- Job: keep the fixed half of a slip ring from turning while the other half turns with a robot's turret.
- Datum: the turret's axis, and the underside of the deck above.
- Slip ring: its lower end face lies 92 mm below the deck, with two M3 threads 9 mm either side of the axis.
- Deck: two M4 threads, 108 mm out from the axis and 10 mm either side of that line.
- Keep clear: the turret's gear unit and pulley fill a radius of 80 mm from the deck down to 70 mm below it.
- The slip ring is centred by its turning half, so the fixing must allow for small errors of position.
- Load: brush drag and the pull of the leads; allow 10 N at the slip ring.
- Inside a closed hull. 40 needed yearly.

The stay has to go down past the gear unit and back in under it, which makes a Z. One strip of 2 mm 5052-H32, 36 mm wide, is laser-cut and folded twice with a 2 mm inside radius. Its upright stands 88 mm from the axis, outside the 80 mm that the gear unit needs.

A 10 N pull at the axis bends the foot at its screws. The section there is 36 mm less two 5.5 mm holes: 10 × 108 / (25 × 2² / 6) = 65 MPa, about a third of the yield.

The foot's holes are 5.5 mm for M4 screws with washers. The stay can shift 0.75 mm each way to where the slip ring wants to run before it is tightened, so it does not force the ring's bearings.

The part in FreeCAD (millimetres):

```python
"""Slip ring stay. The turret's axis is the z axis, and the deck's underside lies at z = RIM_Z, not at 0."""

import FreeCAD as App
import Part
from FreeCAD import Vector

CLEAR = {3: 3.4, 4: 4.5, 5: 5.5, 6: 6.6, 8: 9, 10: 11, 12: 12.5, 16: 16.5, 20: 21}  # ISO 273 medium up to M10, closer above
RIM_Z = 289
STAY_Z = 197
STAY_T, STAY_W, STAY_SCREWS, STATOR_SCREWS = 2, 36, [(108, -10), (108, 10)], [(0, -9), (0, 9)]
STAY_PATH = [(-18, STAY_Z - STAY_T), (90, STAY_Z - STAY_T), (90, RIM_Z - STAY_T), (120, RIM_Z - STAY_T)]


def round_bends(shape, corners, radius):
    """Rounds the edges along y that pass through corners (x, z)."""
    edges = [
        e
        for e in shape.Edges
        if any((e.CenterOfMass - Vector(x, 0, z)).Length < 1e-3 for x, z in corners)
    ]
    return shape.makeFillet(radius, edges)


def drill(shape, points, z, d, depth):
    """Holes down into the face at height z."""
    holes = [Part.makeCylinder(d / 2, depth, Vector(x, y, z - depth)) for x, y in points]
    return shape.cut(holes)


# the strip's lower face follows STAY_PATH
upper = [(-18, STAY_Z), (90 - STAY_T, STAY_Z), (90 - STAY_T, RIM_Z), (120, RIM_Z)]
corners = [Vector(x, -STAY_W / 2, z) for x, z in STAY_PATH + upper[::-1]]
section = Part.Face(Part.makePolygon(corners + corners[:1]))
stay = section.extrude(Vector(0, STAY_W, 0))
stay = round_bends(stay, [STAY_PATH[1], upper[2]], 2 * STAY_T)
stay = round_bends(stay, [upper[1], STAY_PATH[2]], STAY_T)

stay = drill(stay, STAY_SCREWS, RIM_Z, CLEAR[5], STAY_T)
stay = drill(stay, STATOR_SCREWS, STAY_Z, CLEAR[3], STAY_T)

result = stay
Part.show(result)
```
